Please design the lower half of the ring that keeps turbine spray away from a greased main bearing. A matching upper half sits in the removable hood; the two meet in the level plane through the shaft's axis.

Measure along the shaft from the trough's wet end. The half-round steel trough has an inside radius of 120 mm and a 25 mm drain at its lowest point, 24 mm along. The bearing cover's bolt heads begin at 69.6 mm.

A flinger turns inside the ring at 1,500 rpm, and at 2,700 rpm in runaway. Its hub is 124 mm in diameter, from 2 to 64 mm. Its disc is 190 mm in diameter, from 18 to 28 mm. At one of the two bearings the shaft can shift 2.5 mm either way. The rotor must lift straight out.

Water caught here has to run back into the casing by itself. Each turbine has two, so we need 80 a year.

Spray has to be stopped without anything rubbing, so the ring forms a chamber round the flinger's disc. Two side walls, each 10 mm thick, reach in to a radius of 63 mm, 1 mm clear of the hub. Water that passes the first gap meets the disc, is thrown outward and is caught before the second.

The chamber is 28 mm wide and 105 mm in radius. That leaves the disc 10 mm radially and at least 8 mm on each side, against a shaft shift of 2.5 mm.

A 25 mm hole through the rim lines up with the trough's drain and opens straight down, across the spray's path. It is narrower than the chamber, so both side walls stay whole.

I turn the section in S235, which welds to the trough. Turning gives rim, walls and lips in one piece and keeps the lips concentric. The ring is cut to a half at the shaft's plane, so the rotor can lift out.

The model, in CadQuery:

```python
"""Labyrinth half. z runs along the shaft from the trough's wet end; +Y points down."""

import cadquery as cq

LABYRINTH_R, LABYRINTH_L = 120, 48
LABYRINTH_LIP, LABYRINTH_ROOM, LABYRINTH_WALL, DRAIN_D = 63, 105, 10, 25
DRAIN = cq.Workplane("XZ", origin=(0, LABYRINTH_R + 1, LABYRINTH_L / 2))  # it opens straight down, across the spray's way
CHAMFER = 2


def make_labyrinth_cap():
    lip, room, near, far = LABYRINTH_LIP, LABYRINTH_ROOM, LABYRINTH_WALL, LABYRINTH_L - LABYRINTH_WALL
    return (
        cq.Workplane("XZ")
        .polyline([
            (lip, 0),
            (LABYRINTH_R, 0),
            (LABYRINTH_R, LABYRINTH_L - CHAMFER),
            (LABYRINTH_R - CHAMFER, LABYRINTH_L),
            (lip, LABYRINTH_L),
            (lip, far),
            (room, far),
            (room, near),
            (lip, near),
        ])
        .close()
        .revolve(180, (0, 0), (0, 1))
    )


drain = DRAIN.circle(DRAIN_D / 2).extrude(LABYRINTH_R + 1 - LABYRINTH_LIP)

result = make_labyrinth_cap().cut(drain)
```
